Two of these cross like scissors under a cloth seat, and each holds one edge of the cloth. Measure along the legs from the lower pivot.

The two legs are 445 mm apart on their axes. Each has a 5 mm pivot shank at 0, a 6 mm one at 300 mm, where it crosses its mate, and a 5 mm one for a link at 418 mm. All run fore and aft. At the crossing the axes of the two legs lie 26 mm apart with a 1 mm washer between. The cloth's edge runs from leg to leg with its support's axis at 550 mm, in a sleeve of 15 mm inside radius and 345 mm length.

At the lower pivot each leg turns beside a leg of the chair's side frame, with a 1 mm washer between. Below the pivot, a neighbour that lies 3 mm thick on the face of that side leg starts at 19 mm. Open ends take stock plugs, 10 mm deep with a 2.5 mm head.

At proof load the cloth pulls with 2.3 kN inward and 750 N down, without lasting set. Outdoor use; 100,000 a year.

The cloth bends the rail between the legs, and that sets the wall. Inward and downward pull combine to 2.43 kN. Spread over the sleeve on a 445 mm span, they give 166 Nm. In 25 x 2 mm tube of 6061-T6 that is 215 MPa, under the yield of about 240; a 1.5 mm wall would reach 270.

The frame is one deep U, bent, aged, drilled in a jig and anodised. Its 25 mm diameter fits the 26 mm spacing at the crossing with the washer between. The bends have a 56 mm radius and start at 494 mm, well clear of the link hole.

The ends run 14 mm past the lower pivot. With the plug's head that makes 16.5 mm, inside the room given, and the plug's 10 mm body stops short of the 5.2 mm hole. The crossing hole is 6.2 mm and lies near the neutral axis of the leg's bending, so it costs little strength.

CAD program (FreeCAD, mm):

```python
"""Seat frame."""

import math

import FreeCAD as App
import Part
from FreeCAD import Vector

TUBE = 25
SEAT_WALL = 2  # seat frames, which the pull of the cloth bends most
DEPTH = 445  # between the two legs of a frame
BEND = 56  # centre-line radius
OVERHANG = 14
TO_CROSSING = 300
TO_LINK = 418
TO_RAIL = 550
RIVET_HOLE = 5.2
CROSS_HOLE = 6.2


def bent_u(depth, ends, middle, radius, wall):
    """A U of tube in the YZ plane, with its ends below its middle, at these heights."""
    y = depth / 2
    bend_y = y - radius
    bend_z = middle - radius
    diagonal = radius * math.sqrt(0.5)

    start = Vector(0, -y, ends)
    points = [
        Vector(0, -y, bend_z),
        Vector(0, -bend_y, middle),
        Vector(0, bend_y, middle),
        Vector(0, y, bend_z),
    ]
    path = Part.Wire([
        Part.LineSegment(start, points[0]).toShape(),
        Part.Arc(
            points[0],
            Vector(0, -bend_y - diagonal, bend_z + diagonal),
            points[1],
        ).toShape(),
        Part.LineSegment(points[1], points[2]).toShape(),
        Part.Arc(
            points[2],
            Vector(0, bend_y + diagonal, bend_z + diagonal),
            points[3],
        ).toShape(),
        Part.LineSegment(points[3], Vector(0, y, ends)).toShape(),
    ])

    def sweep(r):
        profile = Part.Wire([Part.makeCircle(r, start)])
        return path.makePipeShell([profile], True, False, 1)

    return sweep(TUBE / 2).cut(sweep(TUBE / 2 - wall))


holes = [
    Part.makeCylinder(diameter / 2, 2 * DEPTH, Vector(0, -DEPTH, z), Vector(0, 1, 0))
    for z, diameter in [
        (0, RIVET_HOLE),
        (TO_LINK, RIVET_HOLE),
        (TO_CROSSING, CROSS_HOLE),
    ]
]

frame = bent_u(DEPTH, -OVERHANG, TO_RAIL, BEND, SEAT_WALL).cut(holes)

result = frame
Part.show(result)
```
